- Keeps dust and splashes (IP54) out of a robot arm's joint, between the housing and its removable cover.
- The housing is a barrel, 120 mm outside and 110 mm inside, cut off at 29.5° from square. The cover's rim lies parallel to that cut.
- Posts inside the joint stop the cover 2 mm short of the housing, whatever the screws do.
- A locating lip on the cover, 108.4 mm in diameter and on the barrel's axis, passes through the gap.
- Nothing may show outside the barrel.
- The cover comes off for service and goes back on.
- 150 a year.

The gap is fixed at 2 mm, so the gasket has to supply its own squeeze. Foam sheet 3 mm thick is pressed by a third, and needs little force from a light cover. It is laser cut, since 150 a year don't pay for a die.

The slanted cut turns the round barrel into an ellipse, longer by 1 / cos 29.5° = 1.15. The outside is 134 × 119 mm, which keeps it 0.5 mm inside the barrel's edge across the short axis. The hole is 126.2 × 109.0 mm, leaving a band on the housing's 5 mm wall that is 5 mm wide at the ends of the short axis and 3.9 mm at those of the long one.

Round the lip there is 0.3 mm of play on the short axis and 0.8 on the long one. The lip passes through at a slant and shifts 1.1 mm across the gap, so it needs more room that way; at the cover's side it presses lightly into the foam.

The barrel's edge shifts by the same 1.1 mm. At the low end of the slant an outside of 136.5 × 119.4 mm, which only follows the cut, would lie 0.7 mm inside that edge at the housing, but stand 0.4 mm out at the cover, where it shows. The shifted edge also closes in on the flanks beside the low end, so the outside gives up a little width as well as length. At 134 × 119 mm it stays at least 0.3 mm inside all round.

CAD program (CadQuery, mm):

```python
"""Large cap gasket."""

import cadquery as cq


class JointSize:
    def __init__(self, r, wall, rim_low):
        self.r, self.wall, self.rim_low = r, wall, rim_low


LARGE = JointSize(r=60, wall=5, rim_low=-8)
GASKET_SHEET = 3


def slant(s, low, high):
    """The plane through height low at x = -r and high at x = r."""
    return cq.Plane(origin=(0, 0, (low + high) / 2), xDir=(2 * s.r, 0, high - low), normal=(low - high, 0, 2 * s.r))


def rim_plane(s):
    return slant(s, s.rim_low, s.r)


def lip_r(s):
    return s.r - s.wall - 0.8


def gasket_radii(s):
    """Half axes of the gasket's outside and of its hole."""
    stretch = 1 / rim_plane(s).zDir.z
    # the slant shifts the barrel's edge across the gap; the outside stays 0.3 inside it at housing and cover
    return ((s.r - 1.7) * stretch, s.r - 0.5), ((lip_r(s) + 0.7) * stretch, lip_r(s) + 0.3)


s = LARGE

outside, hole = gasket_radii(s)
gasket = cq.Workplane("XY").ellipse(*outside).ellipse(*hole).extrude(GASKET_SHEET)

result = gasket
```
